Please design the window in the front of a camera's base. A remote control's receiver and a status lamp sit behind it.

Measure from the base's vertical axis and its lower edge. The plastic wall is 2 mm thick and follows a cone, 71.5 mm in radius at the lower edge and leaning in by 2.7°. Its opening is 26 × 11 mm with 3 mm corners, centred 13 mm up, with sides that run straight forward. Behind it, a circuit board 36 mm wide ends 64.5 mm from the axis, at a height of 7 to 8.6 mm.

The window goes in from inside the base and should look like part of the skin. A hand may push on it with 40 N. It must pass infrared and lamp light but hide the board. Indoor use; 20,000 a year.

The window must fill a curved opening flush, pass infrared and hide what lies behind. Tinted polycarbonate does this, and moulding gives it the cone's curve.

A plug of 25.7 × 10.7 mm enters the opening with 0.15 mm of play all round, and its face continues the cone. Behind the wall a flange of 30 × 15 mm overlaps the opening by 2 mm on every side. It stops the window at the right depth and gives about 150 mm² for glue. A 40 N push from outside loads that glue with 40 / 150 = 0.27 MPa.

The plug and flange together would be 3.4 mm thick, which would sink in moulding and dim the light. A pocket of 22.8 × 7.8 mm from behind leaves 1.6 mm in the clear area, close to the flange's 1.4 mm. The flange follows the wall's curve and stays in front of the board.

The part in CadQuery (millimetres):

```python
"""Infrared window."""

from math import radians, tan
import cadquery as cq

WALL = 2
BASE_TOP, BASE_R, CONE = 38.5, 71.5, 2.7
WELL_R = 62.5
WINDOW, WINDOW_Z = (26, 11), 13


def slope(angle):
    return tan(radians(angle))


def cone_r(z):
    return BASE_R - z * slope(CONE)


def base_form(inset):
    top = BASE_TOP - inset
    return cq.Workplane(obj=cq.Solid.makeCone(cone_r(0) - inset, cone_r(top) - inset, top))


def window_prism(grow):
    return (
        cq.Workplane("XZ", origin=(0, WELL_R + 1, WINDOW_Z))
        .rect(WINDOW[0] + 2 * grow, WINDOW[1] + 2 * grow)
        .extrude(-30)
        .edges("|Y")
        .fillet(3 + grow)
    )


result = (
    window_prism(-0.15)
    .intersect(base_form(0))
    .union(window_prism(2).intersect(base_form(WALL)))
    .cut(base_form(WALL + 1.4))
    .cut(window_prism(-1.6).intersect(base_form(1.6)))
)
```
